- The fixed nut of a bench vise; it turns the screw's rotation into clamping force.
- Datum: x = 0 where the jaws meet, positive to the rear.
- Screw: Tr18x4. Its full thread reaches x = 157 when shut and only x = 30 when fully open. Nothing may foul it between.
- A sliding tube with a 30 mm bore passes over this piece from x = 0 to 197.5.
- Support: the body's rear wall, x = 198.5 to 207.5, with a 28.5 mm hole and a 37 mm recess behind.
- A 3 mm cross pin passes through the middle of that wall and must not carry the clamping load.
- A pressed cap, 33.9 mm bore and 9 mm deep inside, closes the recess from x = 208.
- Load: 34.5 kN pulling forward, and 57 N m of thread torque.
- Greased, shut away from dirt.
- 20,000 needed yearly.

The screw reaches only 30 mm behind the jaw plane when open, yet the only support is 200 mm back. So the nut is a long tube, threaded at the front and headed at the rear. It is turned from continuous-cast ductile iron bar, which runs well against a steel screw.

The thread is 34 mm long, and about 28 mm stays engaged at full opening. Behind it the bore is relieved to 19 mm, clear of the screw. The outside is 28 mm, 1 mm clear of the sliding tube all round.

At the pin hole about 300 mm² of section is left, so 34.5 kN gives 115 MPa. The 34 mm head bears on 270 mm² of wall, at 128 MPa. The pin hole is 3.5 mm for a 3 mm pin; this play lets the head seat and keeps clamping force off the pin. The head's 3.5 mm rim takes the cap, and a cone behind it clears the dome.

CAD program (CadQuery, mm):

```python
"""Nut. A tube, threaded at its mouth; its head bears on the body's rear wall.

Drawn along z, which is the brief's x with the same zero. The pin hole runs across the tube, along the program's x.
"""

import math
import cadquery as cq

CHAMBER_END = 198.5
LEAD = 4
THREAD_FLAT = 1.4
FLANK = 15
NUT_D, NUT_BORE, NUT_THREAD_L, NUT_MINOR, NUT_MAJOR = 28, 19, 34, 14, 18.5
NUT_X0 = 0
NUT_SEAT_X = 207.5
NUT_HEAD_D, NUT_RIM_L, NUT_HEAD_L = 34, 3.5, 7
NUT_PIN_X = (CHAMBER_END + NUT_SEAT_X) / 2
NUT_PIN_D = 3
NUT_PIN_HOLE = NUT_PIN_D + 0.5  # with play, so that the head and not the pin bears the clamping force


def turned(*points):
    """Revolves an outline of (radius, z) about z."""
    return cq.Workplane("XZ").polyline(points).close().revolve(360, (0, 0), (0, 1))


def cut_thread(body, root, past, z0, z1):
    """A trapezoidal groove, THREAD_FLAT wide at the radius root and open toward the radius past."""
    mouth = THREAD_FLAT / 2 + abs(past - root) * math.tan(math.radians(FLANK))
    groove = (
        cq.Workplane("XZ")
        .polyline([(root, -THREAD_FLAT / 2), (past, -mouth), (past, mouth), (root, THREAD_FLAT / 2)])
        .close()
        .sweep(cq.Wire.makeHelix(LEAD, LEAD, root), isFrenet=True)
        .val()
    )
    turns = (
        cq.Workplane("XY")
        .pushPoints([(0, 0, z) for z in range(z0, z1, LEAD)])
        .eachpoint(lambda loc: groove.moved(loc))
    )
    return body.cut(turns)


r, head, end, clear = NUT_D / 2, NUT_HEAD_D / 2, NUT_SEAT_X + NUT_HEAD_L, NUT_BORE / 2
nut = turned((clear, NUT_X0), (r - 1, NUT_X0), (r, NUT_X0 + 1), (r, NUT_SEAT_X), (head, NUT_SEAT_X), (head, NUT_SEAT_X + NUT_RIM_L),
             (clear + 1, end), (clear, end), (clear, NUT_X0 + NUT_THREAD_L + 1), (NUT_MINOR / 2, NUT_X0 + NUT_THREAD_L), (NUT_MINOR / 2, NUT_X0 + 2.5))
nut = cut_thread(nut, NUT_MAJOR / 2, NUT_MINOR / 2 - 0.3, NUT_X0 - LEAD - LEAD // 2, NUT_X0 + NUT_THREAD_L + LEAD)
pin_hole = cq.Workplane("YZ", origin=(0, 0, NUT_PIN_X)).circle(NUT_PIN_HOLE / 2).extrude(NUT_D / 2 + 1, both=True)

result = nut.cut(pin_hole)
```
